In the base of an industrial robot, a cable conduit rolls back and forth round a cast-iron drum, two shifts a day, and needs a smooth surface to run on at the drum's wall. Measured from the drum's axis and sole, the bore has a radius of 168 mm, the floor lies at 22 mm with a 3 mm fillet into the wall, and the rim is at 208 mm with the turning deck 2 mm above it; a cable window at the rear, 170 mm wide, spans heights of 30 to 122 mm and must stay open. The load is light rubbing, with some dust and the odd drip, and 400 are needed a year.

The conduit needs something smoother than a cast wall, but each millimetre here narrows its channel. I use 1 mm PET sheet, laser-cut flat and rolled hot, so that it holds the drum's curve without straining the bond. It is bonded, which leaves no screw heads for the conduit to catch on.

The outside radius is 167.95 mm. The liner starts at 25 mm, where the floor's fillet ends, and stops at 207 mm, 1 mm under the rim and clear of the deck.

One strip goes nearly all the way round. I leave 2° open, about 6 mm, so that it can be closed up for fitting and needn't be cut to an exact length. The seam sits at the rear, over the window. Below 122 mm I cut 31° from each end. With the seam that opens 32° either side of centre, where the window's edge lies at 30.4°. Above the window the strip carries on, so the conduit keeps its track there.

CAD program (FreeCAD, mm):

```python
"""Wall liner."""

import FreeCAD as App
import Part
from FreeCAD import Vector

DRUM_BORE_R, FLOOR_T = 168, 22
WINDOW_H = 92
WINDOW_Z = 76
LINER_T = 1
CHANNEL_TOP = 207
FLOOR_BLEND = 3


def sector(low, top, start, arc):
    """A wedge about the Z axis, reaching past the liner's outside."""
    wedge = Part.makeCylinder(LINER_R + 1, top - low, Vector(0, 0, low), Vector(0, 0, 1), arc)
    return wedge.rotated(Vector(0, 0, 0), Vector(0, 0, 1), start)


LINER_R, LINER_SEAM, LINER_NOTCH = DRUM_BORE_R - 0.05, 2, 31  # the wall liner's outside; degrees left open at its seam, and cut from each end for the window
LINER_LOW, LINER_LINTEL = FLOOR_T + FLOOR_BLEND, WINDOW_Z + WINDOW_H / 2

outside = Part.makeCylinder(LINER_R, CHANNEL_TOP - LINER_LOW, Vector(0, 0, LINER_LOW))
inside = Part.makeCylinder(LINER_R - LINER_T, CHANNEL_TOP - LINER_LOW + 2, Vector(0, 0, LINER_LOW - 1))
liner = outside.cut(inside)

# turn the cylinders' own seam edges into the open seam
liner = liner.rotated(Vector(0, 0, 0), Vector(0, 0, 1), -LINER_SEAM / 2)

liner = liner.cut(sector(LINER_LOW - 1, LINER_LINTEL, -LINER_SEAM - LINER_NOTCH, LINER_SEAM + 2 * LINER_NOTCH))
liner = liner.cut(sector(LINER_LOW - 1, CHANNEL_TOP + 1, -LINER_SEAM, LINER_SEAM))

result = liner
Part.show(result)
```
